An electromagnet has to pull a flat 52 mm armature across 0.15 mm against 143 N of springs, to open a motor's brake. Depths count from the pole face, angles from the coil leads' exit. The coil's bobbin is 26.3 mm inside, 39.7 mm outside and 15.7 mm long; its leads run outward, then forward past the pole face in a channel 6.4 mm wide that starts 16 mm deep. Six springs, 4 mm across and 12.15 mm long when the brake is shut, stand on a 46 mm circle at 30° and every 60° on. Three M2.5 screws hold the brake together on a 47 mm circle at 60, 180 and 300°. The back rests on a housing wall at 20 mm, with M2.5 screws on a 44.5 mm circle at 100, 220 and 340°. There a 26 mm bore centres the magnet, which also backs a bearing's outer ring at 22 mm, touching it only outside 22 mm diameter. A 12 mm shaft passes through, and the surrounding room is 52.6 mm wide. Yearly need: 30,000.

The shape is a pot magnet: an inner pole, a ring groove for the coil and an outer pole. Pressing iron powder forms the groove without turning it out of bar. The back is then milled, the holes drilled and the poles ground.

The groove is 26 to 40 mm in diameter and 16 mm deep. That leaves pole areas of about 4.0 and 7.3 cm². From F = Φ²/2μ0 × (1/A1 + 1/A2), 143 N needs 0.30 mWb. This is 0.76 T in the inner pole and 0.93 T in the 4 mm back, where the flux turns outward through π × 26 × 4 mm. Pressed iron carries both.

The outer pole is 6 mm wide to make room for the 4.2 mm spring pockets. They are 12 mm deep, which with the 0.15 mm gap gives the springs their length. A 6.5 mm slot leads the wires out.

At the back, a ring 25.97 mm outside, 22 mm inside and 2 mm high centres the yoke and meets the bearing. The bore is 13 mm, 0.5 mm clear of the shaft.

The part in build123d (millimetres):

```python
"""Brake yoke. Origin on the pole faces."""

import math
from build123d import *

SLIP = 0.03
LEAD_IN = 0.3
PITCH = {2: 0.4, 2.5: 0.45, 3: 0.5, 5: 0.8}
TAP_RUN = 3  # pitches of drilled hole under a blind thread
REAR_BEARING, REAR_BEARING_Z = (10, 26, 8), 126  # 6000, located both ways
WALL_Z = 124  # like REAR_BEARING_Z, counted from the motor's mounting face; only their difference is used
BRAKE_D, YOKE_L, YOKE_BORE, YOKE_PILOT_ID = 52, 20, 13, 22
YOKE_PILOT_H = REAR_BEARING_Z - WALL_Z  # the bearing's outer ring is clamped against this pilot
GROOVE_ID, GROOVE_OD, COIL_ROOM_H, LEAD_SLOT_W = 26, 40, 16, 6.5
BRAKE_PCD, SPACER_ANGLES, SPACER_THREAD = 47, (60, 180, 300), 6.5
YOKE_PCD, YOKE_ANGLES, YOKE_THREAD = 44.5, (100, 220, 340), 5.5
SPRINGS = 6
SPRING_PCD = 46
SPRING_POCKET_D, SPRING_POCKET_H = 4.2, 12


def polar(r, angle):
    return r * math.cos(math.radians(angle)), r * math.sin(math.radians(angle))


def tan(angle):
    return math.tan(math.radians(angle))


def on_circle(diameter, angles):
    return [polar(diameter / 2, a) for a in angles]


def drilled(size, thread):
    """Depth of the drilled hole under a blind thread."""
    return thread + TAP_RUN * PITCH[size]


SPRING_ANGLES = [(k + 0.5) * 360 / SPRINGS for k in range(SPRINGS)]


def half_section(points, rounded=(), radius=0):
    """A closed outline of (radius, z) points, to revolve about z; the corners named in rounded get the radius."""
    with BuildSketch(Plane.XZ) as outline:
        with BuildLine():
            Polyline(*points, close=True)
        make_face()
        if rounded:
            fillet([v for v in outline.vertices() if any(math.dist((v.X, v.Y), p) < 1e-6 for p in rounded)], radius)
    return outline.sketch


def tapped_hole(size, thread, depth=None):
    """A blind tapped hole from z = 0 downward."""
    with BuildPart() as hole:
        add(drill_hole(size - PITCH[size], depth or drilled(size, thread)))
        Cylinder(size / 2, thread, align=(Align.CENTER, Align.CENTER, Align.MAX))
    return hole.part


def drill_hole(d, depth):
    """A drilled hole from z = 0 downward, with the drill's point."""
    with BuildPart() as hole:
        revolve(half_section([(0, 0), (d / 2, 0), (d / 2, -depth), (0, -depth - d / 2 / tan(59))]), Axis.Z)
    return hole.part


def upward(z, points):
    """Places on the plane z for features that go in toward +z."""
    return [Pos(x, y, z) * Rot(180, 0, 0) for x, y in points]


def coil_room():
    """The yoke's ring groove, with the slot for the coil's leads."""
    with BuildSketch() as room:
        Circle(GROOVE_OD / 2)
        Rectangle(BRAKE_D, LEAD_SLOT_W, align=(Align.MIN, Align.CENTER))
        Circle(GROOVE_ID / 2, mode=Mode.SUBTRACT)
    return room.sketch


c, pilot, top = LEAD_IN, (REAR_BEARING[1] - SLIP) / 2, YOKE_L + YOKE_PILOT_H
with BuildPart() as yoke:
    revolve(half_section([(YOKE_BORE / 2, 0), (BRAKE_D / 2, 0), (BRAKE_D / 2, YOKE_L - c), (BRAKE_D / 2 - c, YOKE_L), (pilot, YOKE_L), (pilot, top - c),
                          (pilot - c, top), (YOKE_PILOT_ID / 2, top), (YOKE_PILOT_ID / 2, YOKE_L + c), (YOKE_BORE / 2, YOKE_L + c)]), Axis.Z)
    extrude(coil_room(), COIL_ROOM_H, mode=Mode.SUBTRACT)
    with Locations(*on_circle(SPRING_PCD, SPRING_ANGLES)):
        Hole(SPRING_POCKET_D / 2, SPRING_POCKET_H)
    with Locations(*upward(0, on_circle(BRAKE_PCD, SPACER_ANGLES))):
        add(tapped_hole(2.5, SPACER_THREAD), mode=Mode.SUBTRACT)
    with Locations(*[(x, y, YOKE_L) for x, y in on_circle(YOKE_PCD, YOKE_ANGLES)]):
        add(tapped_hole(2.5, YOKE_THREAD), mode=Mode.SUBTRACT)

result = yoke.part
```
